A swinging camera capsule needs an inner floor that carries its zoom camera and its swing gearmotor above a gear. Seen from the swing axis, the floor lies on a ledge in a cross-shaped pocket: one arm is 41 x 27.6 mm, centred 2.5 mm to the rear, the other 14.4 mm wide and 49.2 long, centred 1.4 mm to the left, with 3.2 mm corner radii. The motor has a 4 mm pilot 20 mm to the left and M1.6 threads 4.5 mm before and behind it; its pinion and the gear turn 0.2 mm below the floor. The gear's 10 mm hub comes up on the axis. The camera, 35 g, has M2 threads 19.5 mm to the rear and 7 mm to each side; below them the ledge has pockets, 4.6 mm wide and 2.4 deep, for the screws' heads. The capsule offers M2 threads 19.5 mm to the right, 7 mm apart. Tooth force reaches 50 N; 200 a year.

Fitting camera, motor and pinion on the bench is far easier than inside the capsule, so they share one flat plate that drops in from above. I cut it by laser from 1.5 mm 5052 sheet and drill the motor's holes in a jig, since they set the pinion's place on the plate. Its distance from the gear also hangs on how the plate lies: the 2.2 mm holes let it shift 0.1 mm on the capsule's M2 screws, which could take 0.07 mm of the teeth's play. So the plate is pushed to the left, away from the gear, while these screws are tightened.

The outline follows the pocket with 0.2 mm of play all round, so the walls back up the two capsule screws when the teeth push sideways. With only 0.2 mm to the turning pinion, the motor's M1.6 screws are countersunk flush from below. The sheet still leaves about 0.6 mm under their cones. A 4.1 mm hole takes the motor's pilot. The middle hole is 10.5 mm, close round the gear's hub, and holds the loose gear in line until its pivot pin is pushed in.

The part in CadQuery (millimetres):

```python
"""Camera deck. Its middle hole holds the swing gear in line until the gear's pivot pin is in."""

import cadquery as cq

CLEARANCE = {1.6: 1.8, 2: 2.2}
DECK_T = 1.5
SWING_M = 0.5
SWING_TEETH = (20, 60)
CAMERA_BAY = (41, 27.6, -2.5)
MOTOR_BAY = (14.4, 49.2, 1.4)
ROOM_R = 3.2
DECK_SCREWS, CAMERA_SCREWS = [(-3.5, -19.5), (3.5, -19.5)], [(-19.5, -7), (-19.5, 7)]
SWING_CENTRES = SWING_M * sum(SWING_TEETH) / 2
SWING_HUB_D = 10


def rounded(w, h, r, x=0, y=0):
    return (
        cq.Workplane("XY")
        .box(w, h, DECK_T, centered=(True, True, False))
        .edges("|Z")
        .fillet(r)
        .translate((x, y, 0))
    )


def camera_bay(grow=0):
    return rounded(CAMERA_BAY[0] + 2 * grow, CAMERA_BAY[1] + 2 * grow, ROOM_R + grow, CAMERA_BAY[2])


def motor_bay(grow=0):
    return rounded(MOTOR_BAY[0] + 2 * grow, MOTOR_BAY[1] + 2 * grow, ROOM_R + grow, 0, MOTOR_BAY[2])


deck = camera_bay(-0.2).union(motor_bay(-0.2))

# Swing motor screws, countersunk from below
deck = (
    deck.faces("<Z")
    .workplane(origin=(0, SWING_CENTRES, 0))
    .pushPoints([(-4.5, 0), (4.5, 0)])
    .cskHole(CLEARANCE[1.6], 2.24 * 1.6 + 0.06, 90)
)

# Camera and deck screws
deck = (
    deck.faces(">Z")
    .workplane(origin=(0, 0, 0))
    .pushPoints(CAMERA_SCREWS + DECK_SCREWS)
    .hole(CLEARANCE[2])
)

# Motor shaft and swing gear hub
deck = deck.faces(">Z").workplane(origin=(0, SWING_CENTRES, 0)).hole(4.1)
deck = deck.faces(">Z").workplane(origin=(0, 0, 0)).hole(SWING_HUB_D + 0.5)

result = deck
```
